A gyro board in a model helicopter sits in a small plastic tray. This cover closes the tray, holds the board down and lets eight servo plugs through.

Datum: centre of the board's top face, z up.

- The tray's rim is 42 × 30 mm with 3 mm corners, level with the board's top. Its wall is 1.5 mm.
- Board 37 × 25 mm, with 2.4 mm holes at (−15, 9) and (4.5, −9).
- Two 2.2 × 9.5 mm thread-forming screws, head 4.2 mm across, go down through cover and board into the tray. The board is 1.6 mm thick, and 4.5 mm of tray lies below it.
- Plug block centred at (13, 0): 7.8 × 20.3 mm. Plugs pull out upward.
- The board must not rattle: vibration upsets the gyros.
- Grass and dust outside.
- 1,500 a year.

A thin box with posts inside is a simple two-part mould, and ABS holds its shape well. The wall is 1.5 mm, matching the tray, with 1° of draft. The lid is 6.9 mm high, which leaves 5.4 mm above the board.

Two posts reach down 0.3 mm past the cover's rim, to press on the board as the screws are tightened. Posts level with the rim can miss it: a 1.6 mm board may be 0.16 mm thin and the mouldings about 0.1 mm out, so the rim can land first and leave the board up to 0.26 mm loose. With the 0.3 mm, the posts always land first, and nothing else needs to hold the board. The seam stands open by up to 0.56 mm, and a turn of thin tape round it keeps the dust out. The posts are 4.7 mm across at the board and 7 mm above, where the screw heads are sunk.

The head seats lie 3.8 mm above the board. A 9.5 mm screw then ends 0.4 mm above the tray's underside: 3.8 + 1.6 + 4.5 − 9.5. Seats at the top face would leave the screws too short to grip well.

The opening for the plugs is 8.6 × 21.1 mm, which gives 0.4 mm on every side and lets in little dirt.

The model, in CadQuery:

```python
"""Stabiliser lid. The origin is the centre of the tray's underside, 6.1 mm below the board's top face; z is up."""

import cadquery as cq

DRAFT = 1
BOARD_T = 1.6
BOARD_Z = 4.5
BOARD_HOLES, BOARD_HOLE_D = [(-15, 9), (4.5, -9)], 2.4
HEADER_X, HEADER_PITCH, CHANNELS = 13, 2.54, 8
BOX = (42, 30, 13)
BOX_WALL = 1.5


def oblong(length, width, radius):
    return cq.Sketch().rect(length, width).vertices().fillet(radius)


def box_outline(inset=0):
    return oblong(BOX[0] - 2 * inset, BOX[1] - 2 * inset, 3 - inset)


def peg(d, x, y, start, end, draft=0):
    """A round peg from start down to end; with draft it narrows toward the end."""
    return cq.Workplane("YX", origin=(x, y, start)).circle(d / 2).extrude(start - end, taper=draft)


BOX_SEAM = BOARD_Z + BOARD_T
LID_RIM = BOX_SEAM + 0.3  # it stays clear of the tray, so that the posts land first even on a thin board
LID_SEAT, HEADER_HALF = BOX_SEAM + 3.8, HEADER_PITCH * CHANNELS / 2

rim = cq.Workplane("XY", origin=(0, 0, LID_RIM))
lid = rim.placeSketch(box_outline()).extrude(BOX[2] - LID_RIM, taper=DRAFT)
lid = lid.cut(rim.placeSketch(box_outline(BOX_WALL)).extrude(BOX[2] - BOX_WALL - LID_RIM, taper=DRAFT))
lid = lid.cut(
    cq.Workplane("XY", origin=(HEADER_X, 0, BOX[2] - BOX_WALL))
    .placeSketch(oblong(2 * 4.3, 2 * (HEADER_HALF + 0.4), 0.5))
    .extrude(BOX_WALL)
)
for x, y in BOARD_HOLES:
    lid = (
        lid.union(peg(7, x, y, BOX[2] - BOX_WALL, LID_SEAT - 1.2, DRAFT))
        .union(peg(4.8, x, y, LID_SEAT - 1.2, BOX_SEAM, DRAFT))
        .cut(peg(4.7, x, y, BOX[2], LID_SEAT, DRAFT))
        .cut(peg(BOARD_HOLE_D, x, y, LID_SEAT + 0.01, LID_SEAT - 5))
    )

result = lid
```
